Support for the free end of a horizontal ball screw, whose other end takes all the thrust. Datum: the screw's axis, with z = 0 at the shaft's end and z running inward; mm.

- Bearing 6000 (10 x 26 x 8) sits on the shaft at z 3–11. Its outer ring must be able to slide as the screw warms.
- Base surface 31 below the axis. The axis height must be true within ±0.02.
- In the base: M5 threads at x ±21 and two 4 mm pins, 4 high, at x ±12, all at z 7.
- Screwed down from above.
- A wall stands at z −1, and a moving plate passes 18 above the axis.
- Load: half of a 0.44 kg screw, turning at up to 2,400 rpm.
- Dry, greased surroundings; 60 pieces a year.

With almost no load, position is everything. The block is a plain 6061-T6 upright, 54 wide, 48 high and 14 thick, milled and anodised with the seat, the foot and the pin holes masked: the coat would take up the pins' play and raise the axis.

The bearing seat is 26 H7 and 12 deep for an 8 mm bearing, so the outer ring can move 1 mm toward the wall and 3 mm the other way. A 2 mm lip with a 20 mm hole shuts the wall side and still clears the shaft.

Foot and seat are finished in one set-up, because the 31 mm between them is the height that counts. A close-fitting hole and a slot take the pins. Two round holes, 4.02 on 4 mm pins, would forgive only about 0.02 between the block's 24 mm pitch and the base's, which two parts machined apart can exceed. So only the one at x −12 is round; the one at x +12 is a slot, 4.02 wide and 2 mm longer than that along x. The round one sets the block across the axis, and the two together keep it square.

The M5 screws run the full height beside the bearing, with 5 mm of metal between hole and seat. Their heads sink 6.5 mm into the top, which at 17 above the axis stays 1 mm under the passing plate.

CAD program (OpenSCAD, mm):

```openscad
// Y tail block.

$fn = 96;
eps = 0.01;

CLEARANCE = 5.5;    // M5
COUNTERBORE = 9.5;
SCREW_SINK = 6.5;
DOWEL_SLIP = 4.6;
DOWEL_FREE = 4.02;
DOWEL_DRILL = 3.8;
DOWEL_FLOAT = 2;
DRILL_ROOM = 0.6;   // room under the reamer
LEAD_IN = 0.3;
BORE_LEAD_IN = 0.5;
POINT = 0.3;        // height of a 118 degree drill point, in diameters

TAIL_D = 26;
BLOCK_W = 54;
BLOCK_TOP = 17;
BLOCK_SCREWS = 21;
BLOCK_DOWELS = 12;
BASE_T = 15;
Y_AXIS_Z = 46;
TAIL_BLOCK_L = 14;
TAIL_BLOCK_LIP = 2;
Y_FOOT = Y_AXIS_Z - BASE_T;
TAIL_ROOM_D = 20;

// Holes have their mouth at z = 0 and go down.

// A clearance hole for a screw, counterbored by sink.
module clear_hole(depth, sink) {
    translate([0, 0, -depth - eps])
        cylinder(d = CLEARANCE, h = depth + 2 * eps);
    translate([0, 0, -sink])
        cylinder(d = COUNTERBORE, h = sink + eps);
}

module dowel_slip() {
    r = DOWEL_FREE / 2;
    core = DOWEL_DRILL / 2;
    drill_depth = DOWEL_SLIP + DRILL_ROOM;
    rotate_extrude()
        polygon([
            [0, eps],
            [r + LEAD_IN + eps, eps],
            [r, -LEAD_IN],
            [r, -DOWEL_SLIP],
            [core, -DOWEL_SLIP],
            [core, -drill_depth],
            [0, -drill_depth - 2 * POINT * core]
        ]);
}

// A milled slot, in which a pin is free along x.
module dowel_slot() {
    r = DOWEL_FREE / 2;
    hull()
        for (side = [-1, 1])
            translate([side * DOWEL_FLOAT / 2, 0, -DOWEL_SLIP])
                cylinder(r = r, h = DOWEL_SLIP + eps);
    hull()
        for (side = [-1, 1])
            translate([side * DOWEL_FLOAT / 2, 0, -LEAD_IN])
                cylinder(r1 = r, r2 = r + LEAD_IN + eps, h = LEAD_IN + eps);
}

// A bore with a lead-in.
module bore(d, depth) {
    rotate_extrude()
        polygon([
            [0, eps],
            [d / 2 + BORE_LEAD_IN + eps, eps],
            [d / 2, -BORE_LEAD_IN],
            [d / 2, -depth],
            [0, -depth]
        ]);
}

difference() {
    translate([-BLOCK_W / 2, -Y_FOOT, 0])
        cube([BLOCK_W, Y_FOOT + BLOCK_TOP, TAIL_BLOCK_L]);

    // H7 for a 6000 bearing, which floats in it
    translate([0, 0, TAIL_BLOCK_L])
        bore(TAIL_D, TAIL_BLOCK_L - TAIL_BLOCK_LIP);
    translate([0, 0, -eps])
        cylinder(d = TAIL_ROOM_D, h = TAIL_BLOCK_L + 2 * eps);

    // screws
    for (side = [-1, 1])
        translate([side * BLOCK_SCREWS, BLOCK_TOP, TAIL_BLOCK_L / 2])
            rotate([-90, 0, 0])
                clear_hole(BLOCK_TOP + Y_FOOT, SCREW_SINK);

    // A round hole and a slot that points at it, so that two pins go in at any error of their pitch.
    translate([-BLOCK_DOWELS, -Y_FOOT, TAIL_BLOCK_L / 2])
        rotate([90, 0, 0])
            dowel_slip();
    translate([BLOCK_DOWELS, -Y_FOOT, TAIL_BLOCK_L / 2])
        rotate([90, 0, 0])
            dowel_slot();
}
```
